To lock a telescopic mop pole, a wet hand turns this part and so squeezes four plastic fingers on to a 22.2 mm steel tube. The datum is the fingers' tip. Their outside is a cone, 24.1 mm across at the tip and 25.3 mm at 6 mm above it. From 14 mm up, the same sleeve has a right-hand outside thread, 27 mm across and of 3 mm pitch, with each side widening upward by 1 degree. The sleeve's hand grip begins 40 mm up. A fixed collar on the tube comes within 12 mm below the tip when the pole is closed. The lock should hold 100 N along the pole, and two thirds of a turn should free it. 200,000 a year.

One turned part must both pull and squeeze, so I make a nut with a cone inside its lower end. The cone matches the fingers' slope of 1 in 10 and is 0.04 mm tighter on the radius. Two thirds of a turn drops it 2 mm and lets the fingers open by 0.2 mm.

Above the cone, four turns of thread do the pulling. At 3 mm pitch on 27 mm the lead angle is 2 degrees, so friction keeps the nut tight. The thread is only 0.66 mm deep and rounded off by its sloping flanks. In polypropylene it can be stripped off the core like a bottle cap's, with no unscrewing mould.

The nut is 43.5 mm long and 31.8 mm across, with about 2 mm of wall at the thread, or 1.5 mm under the flutes. It needs a firm turn of about 1.5 N m to hold 100 N, by estimate, so 40 flutes 0.45 mm deep give the wet hand its hold.

The part in CadQuery (millimetres):

```python
"""Lock nut. Heights run up from its lower end, which lies 10 mm below the fingers' tip when locked."""

from math import cos, radians, tan
import cadquery as cq

DRAFT = 1
PLAY = 0.3
INNER_D = 22.225
NUT_L = 43.5
NUT_D = 31.8
NUT_TIP_D = 27
FLUTES, FLUTE_DEEP, FLUTE_TOP = 40, 0.45, 40  # fine flutes for a wet hand
THREAD_D, THREAD_DEEP, THREAD_PLAY, PITCH, TURNS, THREAD_FROM, THREAD_START = 27, 0.66, 0.15, 3, 4, 24, 30
COLLET_FROM = 10
CONE_L = 6
CONE_D = 24.1
COLLET_D = 25.3
SQUEEZE = 0.04


def thread_radius(z):
    """The radius of the nut's drafted bore, on which its thread stands."""
    return THREAD_D / 2 + THREAD_PLAY + (z - THREAD_FROM) * tan(radians(DRAFT))


def thread_turn(k):
    """One turn of the nut's right-hand thread, shallow enough to strip off its core like a bottle cap's."""
    z = THREAD_FROM + k * PITCH
    r = thread_radius(z)
    # the helix's height is measured along the slope of its cone
    path = cq.Wire.makeHelix(PITCH, PITCH / cos(radians(DRAFT)), r, cq.Vector(0, 0, z), cq.Vector(0, 0, 1), DRAFT)
    return (
        cq.Workplane("XZ")
        .polyline([(r + 0.3, z - 1), (r + 0.3, z + 1.1), (r + 0.04 - THREAD_DEEP, z + 0.25), (r - THREAD_DEEP, z - 0.25)])
        .close()
        .sweep(path, isFrenet=True)
        .rotate((0, 0, 0), (0, 0, 1), THREAD_START)
    )


tight, rate = CONE_D / 2 - SQUEEZE, (COLLET_D - CONE_D) / 2 / CONE_L
nut = (
    cq.Workplane("XZ")
    .polyline([
        (INNER_D / 2 + PLAY, 0), (NUT_TIP_D / 2 - 0.6, 0), (NUT_TIP_D / 2, 0.8), (NUT_D / 2 - 0.4, 18), (NUT_D / 2, NUT_L), (thread_radius(NUT_L), NUT_L),
        (thread_radius(THREAD_FROM - 2), THREAD_FROM - 2), (tight + (CONE_L + 1) * rate, COLLET_FROM + CONE_L + 1), (tight - 3 * rate, COLLET_FROM - 3),
    ])
    .close()
    .revolve(360, (0, 0, 0), (0, 1, 0))
)
for k in range(1, TURNS + 1):
    nut = nut.union(thread_turn(k))

flute = cq.Solid.makeCone(0.85 + FLUTE_DEEP, 0.35 + FLUTE_DEEP, FLUTE_TOP - COLLET_FROM)
flutes = (
    cq.Workplane("XY", origin=(0, 0, COLLET_FROM))
    .polarArray(NUT_D / 2 + 0.3, 180 / FLUTES, 360, FLUTES)
    .eachpoint(lambda loc: flute.moved(loc), True)
)

result = nut.cut(flutes)
```
